A small vacuum pump must not shake the dishes beside it, yet its crank swings rod, bearing and diaphragm discs on a throw of 2.5 mm at 1,300 rpm, an unbalance of about 450 g mm along the stroke and somewhat less across it. The part that opposes this turns with the 10 mm motor shaft, between the eccentric's face at 0 and the shaft's 14 mm shoulder at 8 mm; the shaft has a flat 4 mm from its axis, facing the side of the throw. Parts that do not turn with it begin 32 mm from the axis, it must not slip when the motor starts, and 2,000 a year are wanted.

The space along the shaft is 8 mm, which is a stock plate thickness. So the weight is laser-cut from mild steel, and only the shaft's bore and a thread are drilled afterwards.

A half disc of 23 mm radius lies opposite the throw. Less the smaller part on the other side, it gives (8,111 − 1,419) mm³ × 8 mm × 0.00785 g/mm³ = 420 g mm. That is just under the 450 g mm along the stroke, because a turning weight also pulls sideways, where there is less to cancel. At 1,300 rpm it pulls with 7.8 N (0.00042 kg m × 136²).

On the throw's side the plate still reaches 12 mm from the axis. This leaves 7 mm of thread for an M5 set screw, which presses on the shaft's flat. The outline keeps 9 mm from the parts around it, and its corners are rounded.

The model, in OpenSCAD:

```openscad
// Counterweight.

$fn = 128;

shaft_d = 10;
hub_d = 22;
weight_r = 23;
weight_t = 8;
fillet_r = 3;
eps = 0.01;

module half_disc() {
    intersection() {
        circle(weight_r);
        translate([-weight_r - 1, -weight_r - 1])
            square([2 * weight_r + 2, weight_r + 1]);
    }
}

module rounded_rectangle(x, y, r) {
    offset(r = r)
        square([x - 2 * r, y - 2 * r], center = true);
}

module counterweight_outline() {
    // inner corners, where the hub meets the weight
    offset(r = -fillet_r) offset(delta = fillet_r) {
        // outer corners of the weight
        offset(r = fillet_r) offset(delta = -fillet_r)
            half_disc();
        rounded_rectangle(22, 24, 6);
    }
}

difference() {
    linear_extrude(weight_t)
        counterweight_outline();

    translate([0, 0, -eps])
        cylinder(r = shaft_d / 2 + 0.01, h = weight_t + 2 * eps);

    // M5 set screw on the shaft's flat
    translate([0, 0, weight_t / 2])
        rotate([-90, 0, 0])
            cylinder(r = 2.5, h = hub_d);
}
```
